This part clamps a six-jack module to a patch panel from behind and carries its cables. Datum: module centre, panel's front face, z rearward.

- Panel back: z 1.5. Screw posts: x ±49.9, 4.5 mm thick, ending at z 7.4; screws 2.2 x 9.5 mm, heads 4.2 mm, needing about 2.5 diameters of thread.
- Jacks: x ±46.1, up to the board.
- Board: rear face z 16.6, 103.4 x 38 mm; end notches from x ±46.2 outward, 19.6 mm high. Joints and pegs reach z 18.4 within y ±7.2.
- Terminal blocks on the board: beyond y ±12, x to ±46.2; wires enter at z 24.2.
- Room ends at x ±55.3.

Screws pull 150 N each, and must clamp the board and jacks whatever the tolerances. A plug adds 40 N. Cables are tied with 2.5 x 1 mm ties, whose pull must stay off the board. We make 100,000 a year.

I make a beam on two legs. The beam is a hat section with 2 mm walls, whose soles bear along 100 mm of the board and whose hollow clears the joints. Its deck, at z 24, supports the cables 0.2 mm below the wire entries.

Spread evenly, the 300 N of clamp gives 300 x 99.8 / 8 = 3,740 N·mm, or about 48 MPa. That asks for PBT with 30% glass, V0.

The legs pass the board's notches. Their screw pads stop 0.6 mm short of the posts, and their feet 0.6 mm short of the panel, so only the soles ever bear. Pads 3.5 mm thick leave the screws 5.4 mm of thread.

Each leg has a window of 3.4 x 1.8 mm, 1.8 mm behind the board and just beyond the blocks. A tie goes straight through it and round the cables, so the leg takes their pull. Slides form these windows. The legs' inner faces lean 3 degrees, so the mould's steel can slide past them.

CAD program (FreeCAD, mm):

```python
"""Rear holder. A hat-section beam on two legs. Its soles bear on the whole length of the board, and its pads stand clear of the bezel's posts,
so the screws, driven to 150 N, clamp bezel, plate, jacks and board in one stack. The cables lie on its deck, level with the wire slots."""

from math import radians, tan
import FreeCAD as App
import Part
from FreeCAD import Vector

DRAFT = 0.5
PLAY = 0.2
ROOT_R = 0.5  # inside corners of the mouldings
SIDES = (-1, 1)
SHEET = 1.5
BEZEL_T = 2
POST_X = 49.9
POST_H = 7.4
JACK_DEPTH = 17
BOARD_T = 1.6
HOLDER_L, HOLDER_H, HOLDER_WALL, END_WALL, END_Z, LIP = 108, 19, 2, 1.6, 21, 1.8
DECK_L, DECK_Z, DECK_R, SOLE_L, SOLE_H, SOLE_T = 90, 24, 1, 100, 23, 1.8
LEG_X, LEG_DRAFT, DRAW, PAD_T, SCREW_HOLE = 46.5, 3, 0.6, 3.5, 2.7  # DRAW: left under pads and feet for the screws to clamp
TIE_W, TIE_H = 3.4, 1.8  # for a cable tie of 2.5 x 1
BOARD_Z = JACK_DEPTH - BEZEL_T
BOARD_BACK = BOARD_Z + BOARD_T
FOOT_Z, PAD_Z = SHEET + DRAW, POST_H + DRAW
SCREW_Z, TIE_Z = PAD_Z + PAD_T, BOARD_BACK + SOLE_T
POSTS = [(side * POST_X, 0) for side in SIDES]


def mirrored(half):
    """An outline, anticlockwise, from its right half."""
    return half + [(-x, y) for x, y in reversed(half)]


def rectangle(length, width, x, z, radius=0):
    """A level rectangular wire centred on (x, 0, z), with round corners if a radius is given."""
    a, b = length / 2 - radius, width / 2 - radius
    corners = [Vector(x + a, b, z), Vector(x - a, b, z), Vector(x - a, -b, z), Vector(x + a, -b, z)]
    if not radius:
        return Part.makePolygon(corners + corners[:1])
    arcs = [
        Part.makeCircle(radius, corner, Vector(0, 0, 1), 90 * i, 90 * (i + 1)) for i, corner in enumerate(corners)
    ]
    edges = []
    for i, arc in enumerate(arcs):
        edges += [Part.makeLine(arcs[i - 1].Vertexes[-1].Point, arc.Vertexes[0].Point), arc]
    return Part.Wire(edges)


def drafted(length, width, z, end_z, x=0, radius=0, draft=DRAFT):
    """A block from a rectangle at z to end_z, narrowing on the way if the draft is positive."""
    inset = abs(end_z - z) * tan(radians(draft))
    end_radius = radius - inset if radius else 0
    start = rectangle(length, width, x, z, radius)
    end = rectangle(length - 2 * inset, width - 2 * inset, x, end_z, end_radius)
    return Part.makeLoft([start, end], True, True)


def round_top(block, radius):
    """The block with its top edges along X rounded."""
    top = block.BoundBox.ZMax
    edges = [e for e in block.Edges if e.BoundBox.ZMin > top - 0.01 and e.BoundBox.YLength < 0.01]
    return block.makeFillet(radius, edges)


def holder_span(top):
    """The room between the holder's legs, up to this height."""
    lean = tan(radians(LEG_DRAFT))
    outline = mirrored([(LEG_X + (BOARD_BACK - z) * lean, z) for z in (0, top)])
    points = [Vector(x, -HOLDER_H, z) for x, z in outline]
    return Part.Face(Part.makePolygon(points + points[:1])).extrude(Vector(0, 2 * HOLDER_H, 0))


def holder_wells():
    """The wells that let the screws down into the legs."""
    inner, outer = DECK_L / 2, HOLDER_L / 2 - END_WALL
    width = HOLDER_H - 2 * HOLDER_WALL - 2 * PLAY
    well = drafted(outer - inner, width, DECK_Z, SCREW_Z, x=(inner + outer) / 2, radius=ROOT_R)
    floor_edges = [e for e in well.Edges if e.BoundBox.ZMax < SCREW_Z + 0.01]
    well = well.makeFillet(ROOT_R / 2, floor_edges)
    return [well, well.mirror(Vector(0, 0, 0), Vector(1, 0, 0))]


def holder_channel():
    """The room for the solder joints, under the deck."""
    channel = drafted(2 * LEG_X, HOLDER_H - 2 * HOLDER_WALL, BOARD_BACK, DECK_Z - HOLDER_WALL)
    return round_top(channel, DECK_R)


rooms, inner_h = [holder_span(BOARD_BACK), *holder_wells(), holder_channel()], HOLDER_H - 2 * HOLDER_WALL

# the deck's corners keep the wall even round those of the channel
holder = round_top(drafted(DECK_L + ROOT_R, HOLDER_H, BOARD_BACK, DECK_Z), DECK_R + HOLDER_WALL)

# heads of the legs
head_inner, head_outer = DECK_L / 2 - HOLDER_WALL, HOLDER_L / 2
for side in SIDES:
    head_x = side * (head_inner + head_outer) / 2
    holder = holder.fuse(drafted(head_outer - head_inner, HOLDER_H, BOARD_BACK, END_Z + LIP, x=head_x))

for length, height, z in ((HOLDER_L, HOLDER_H, FOOT_Z), (SOLE_L, SOLE_H, TIE_Z)):
    holder = holder.fuse(drafted(length, height, BOARD_BACK, z))
holder = holder.removeSplitter()

for room in rooms:
    holder = holder.cut(room)

# the cables leave between two lips
gap_l = 2 * END_WALL + 4 * ROOT_R
for side in SIDES:
    corner = Vector(side * HOLDER_L / 2 - gap_l / 2, -inner_h / 2, END_Z)
    holder = holder.cut(Part.makeBox(gap_l, inner_h, 2 * LIP, corner))

# room for the posts
post_room = drafted(HOLDER_L - 2 * END_WALL, inner_h - 2 * PLAY, PAD_Z, 0, radius=ROOT_R, draft=-DRAFT)
holder = holder.cut(post_room)
for x, y in POSTS:
    holder = holder.cut(Part.makeCylinder(SCREW_HOLE / 2, DECK_Z, Vector(x, y, 0)))

# a cable tie passes straight through each leg, beyond the blocks' ends
for side in SIDES:
    corner = Vector(side * (LEG_X + TIE_W / 2) - TIE_W / 2, -HOLDER_H, TIE_Z)
    slot = Part.makeBox(TIE_W, 2 * HOLDER_H, TIE_H, corner)
    holder = holder.cut(slot.makeFillet(ROOT_R, [e for e in slot.Edges if e.BoundBox.YLength > HOLDER_H]))

result = holder.removeSplitter()
Part.show(result)
```
